On a palletizing robot's wrist a flat steel horn holds the outer end of a levelling rod's pin, and this piece carries the horn on the wrist's two 12 mm side plates. From the wrist's mid-plane the side plates lie between 70 and 82 mm on each side, and the horn's inner face is at 135 mm on one side, its middle at 142.5; the rod's surface comes within 57 mm of this piece's axis. In an emergency stop the horn takes about 13 kN, acting 78 mm from that axis, so the piece is bent and twisted at once, and 150 are wanted a year.

Bending and twist together call for a round tube. I use S355, 54 mm outside with a 10 mm wall, sawn to 225 mm with no other machining.

At the near side plate the bending moment is 13 kN x 60.5 mm = 790 N m and the torque 13 x 78 = 1,010 N m. On this section that is about 60 MPa of bending and 39 of shear, or some 90 MPa combined, which leaves room for the welds. The 27 mm radius stays well clear of the rod.

The tube runs through both side plates and not just into the nearer one. The plates then hold it as a couple, 152 mm apart, and neither is bent by the horn's moment alone. It stands 8 mm out beyond the far plate, so a fillet weld can go round it there. At the other end the square cut butts against the horn.

CAD program (build123d, mm):

```python
"""Horn post. z = 0 is its end beyond the far plate, 90 mm from the wrist's mid-plane, and z runs toward the horn."""

from collections import namedtuple
from build123d import *

Bearing = namedtuple("Bearing", "name bore od width grams")
CHEEK_IN = 135
Pivot = namedtuple("Pivot", "bearing cup seal sleeve half nut")
WRIST_PIVOT = Pivot(Bearing("32009", 45, 75, 20, 340), 15.5, (55, 75, 8), 92, 65, (1.5, 65, 18))
PIVOT_GAP = 5
WRIST_IN = WRIST_PIVOT.half + PIVOT_GAP
WRIST_T = 12
POST_D = 54
POST_WALL = 10
POST_OUT = 8
WRIST_OUT = WRIST_IN + WRIST_T

with BuildPart() as post:
    with BuildSketch():
        Circle(POST_D / 2)
        Circle(POST_D / 2 - POST_WALL, mode=Mode.SUBTRACT)
    extrude(amount=CHEEK_IN + WRIST_OUT + POST_OUT)

result = post.part
```
